In the base of a robot arm a sliding end stop runs along a trough; this part keeps the slider down, while its nose stands out to be pushed by a finger on the turning column. Measured from the centre of the trough's machined rim (x across, y along), the opening is 51 by 308 mm, the rim is 22 mm wide, and it has eight M10 threads at x ±36.5, y ±45 and ±135; the slider is 50 mm wide and 100 long with its top 1 mm below the rim, its nose is 30 by 40 mm, with square corners and a 4 mm radius at the foot of its two 30 mm ends, and it travels 79 mm each way plus up to 15 mm as rubber pads crush. The finger sweeps 24 mm above the rim and tips the slider upward with about 21 kN at its trailing edge; 300 are needed a year.

The slider tries to climb out, so I need a flat plate with two stiff lips. A slot of 31 × 240 mm gives the nose 0.5 mm on each side, and its length is 40 + 2 × (79 + 15 + 6). That leaves 9.5 mm of lip over each side of the slider.

The last 6 mm at each end are for the shape of the nose. At the plate's underside the foot radius makes the nose 1.4 mm longer at each end, and its square corners can meet the slot's 3 mm corner radii 3 mm before the end, so in a slot of 228 mm the nose would strike steel up to 4.4 mm before the pads have given their 15 mm. The 6 mm leave 1.6 mm over, of which the slider takes about 0.7 mm as it tips.

Each lip takes 10.5 kN, some 16 mm from the screw line. Spread over about 60 mm of a 10 mm plate, that is 168 N m on 1,000 mm³, or 168 MPa. S355 carries this with a factor of two; plain sheet steel would be close to yielding.

Thickness is limited from above as well. M10 cap heads stand 10 mm high, so with a 10 mm plate they pass 4 mm under the finger. The outline, 95 × 352 mm, follows the rim. The piece has no bends or threads, so it is laser-cut with its eight 11 mm holes, then zinc plated.

The model, in CadQuery:

```python
"""Trough lid. Its underside is z = 0; x counts from the column's turning axis, so the trough's centre lies at x = -322."""

import cadquery as cq

CLEAR = {3: 3.4, 4: 4.5, 5: 5.5, 6: 6.6, 8: 9, 10: 11, 12: 13.5, 16: 17.5, 20: 22, 24: 26}

STOP_X, TROUGH, TROUGH_WALL, TROUGH_LID, STOP_PAD = -322, (51, 308, 38), 22, 10, 25
SLIDER, SLIDER_NOSE = (50, 100, 37), (30, 40, 53)
SLIDER_TRAVEL = (TROUGH[1] - SLIDER[1]) / 2 - STOP_PAD

plane = cq.Plane(origin=(STOP_X, 0, 0))


def oblong(width, length, radius):
    return cq.Workplane(plane).rect(width, length).extrude(TROUGH_LID).edges("|Z").fillet(radius)


lid = oblong(TROUGH[0] + 2 * TROUGH_WALL, TROUGH[1] + 2 * TROUGH_WALL, 20)

# Beyond the pads' crush of 15, the slot has 6 at each end for the nose's foot radius and square corners
u, v = SLIDER_NOSE[0] / 2 + 0.5, SLIDER_NOSE[1] / 2 + SLIDER_TRAVEL + 15 + 6
lid = lid.cut(oblong(2 * u, 2 * v, 3))

for pitch in (90, 270):
    lid = lid.cut(cq.Workplane(plane).rarray(73, pitch, 2, 2).circle(CLEAR[10] / 2).extrude(TROUGH_LID))

result = lid
```
